Design the arm that carries the belt cover on the machine's left side. Two per machine make 600 a year.

The arm is welded across the front face of a 40 mm wide post and reaches out to the left. Take the post's right edge as zero.
- The cover's top sheet is 2 mm thick and lies flat on the arm.
- Two M8 × 12 bolts come down through the sheet, at 224 and 359 mm. There is no access for a nut below.
- The cover ends at 385 mm, and the arm must stay inside it.

People rest a hand on the cover, so count on 300 N at the outer bolt. The cover comes off for service and the threads must last. The arm sits above the belts, in dust.

With no access from below, the bolts need threads in the arm itself. A thin tube wall would hold only a turn or two, so I choose solid S235 flat, 30 × 15 mm. The bolts have 10 mm left below the sheet, and all of it engages.

The bar lies flat, which gives the sheet a 30 mm seat. It is 379 mm long: 40 mm is welded across the post, and the free end stops 20 mm past the outer bolt, inside the cover.

From the post's edge to the outer bolt is 319 mm. A 300 N hand load gives 96 N m there, or 85 MPa on 1,125 mm³, and the bolt moves down by about 2 mm. The inner tapped hole sees under half that moment, so it does not govern.

The bar is sawn, then drilled and tapped in a jig.

The part in build123d (millimetres):

```python
"""Cover arm. z runs from the free end, at 0, to the post's right edge, at 379; y is up, so AFT points down here.

COVER_ARM_X and COVER_BOLT_X count from the machine's middle, with the post's right edge at -121.
"""

from collections import namedtuple
from build123d import *

AFT = (0, -1, 0)
Holes = namedtuple("Holes", "kind d depth way spots")  # kind: drill, flat, bore, ream, blind ream, tap, blind tap, fine tap
Bar = namedtuple("Bar", "kind w h wall length holes", defaults=[()])  # a sawn length, along z from 0
THREAD_PITCH = {5: 0.8, 6: 1, 8: 1.25, 10: 1.5, 12: 1.75, 14: 2, 16: 2}
DRILL_POINT = 0.182  # height of a 140 degree point, in diameters
COVER_ARM_X = -500
COVER_BOLT_X = (-480, -345)
COVER_ARM = Bar("rect", 30, 15, 0, 379, [Holes("tap", 8, 15, AFT, [(0, 7.5, x - COVER_ARM_X) for x in COVER_BOLT_X])])


def toward(at, way):
    return Location(Plane(at, z_dir=way))


def flat(point):
    return Vector(point[0], point[1], 0)


def outline(points, radius=0):
    face = Face(Wire.make_polygon([flat(p) for p in points]))
    face = face.fillet_2d(radius, face.vertices()) if radius else face
    return face if face.normal_at().Z > 0 else -face


def machine(table):
    for kind, d, depth, way, spots in table:
        section = [(0, 0), (d / 2, 0), (d / 2, depth), (0, depth)]
        if kind == "blind tap":
            core, floor = d - THREAD_PITCH[d], depth + 2 * THREAD_PITCH[d]
            section[3:] = [(core / 2, depth), (core / 2, floor), (0, floor + DRILL_POINT * core)]
        if kind == "blind ream":
            section[3:] = [(d / 2 - 0.1, depth), (d / 2 - 0.1, depth + 1), (0, depth + 1)]
        tool = Solid.revolve(Plane.XZ * outline(section), 360, Axis.Z)
        add([toward(spot, way) * tool for spot in spots], mode=Mode.SUBTRACT)


bar = COVER_ARM

with BuildPart() as piece:
    with BuildSketch():
        if bar.kind == "box":
            RectangleRounded(bar.w, bar.h, 1.5 * bar.wall)
            RectangleRounded(bar.w - 2 * bar.wall, bar.h - 2 * bar.wall, 0.5 * bar.wall, mode=Mode.SUBTRACT)
        elif bar.kind == "rect":
            Rectangle(bar.w, bar.h)
        else:
            Circle(bar.w / 2)
            if bar.wall:
                Circle(bar.w / 2 - bar.wall, mode=Mode.SUBTRACT)
    extrude(amount=bar.length)
    machine(bar.holes)

result = piece.part
```
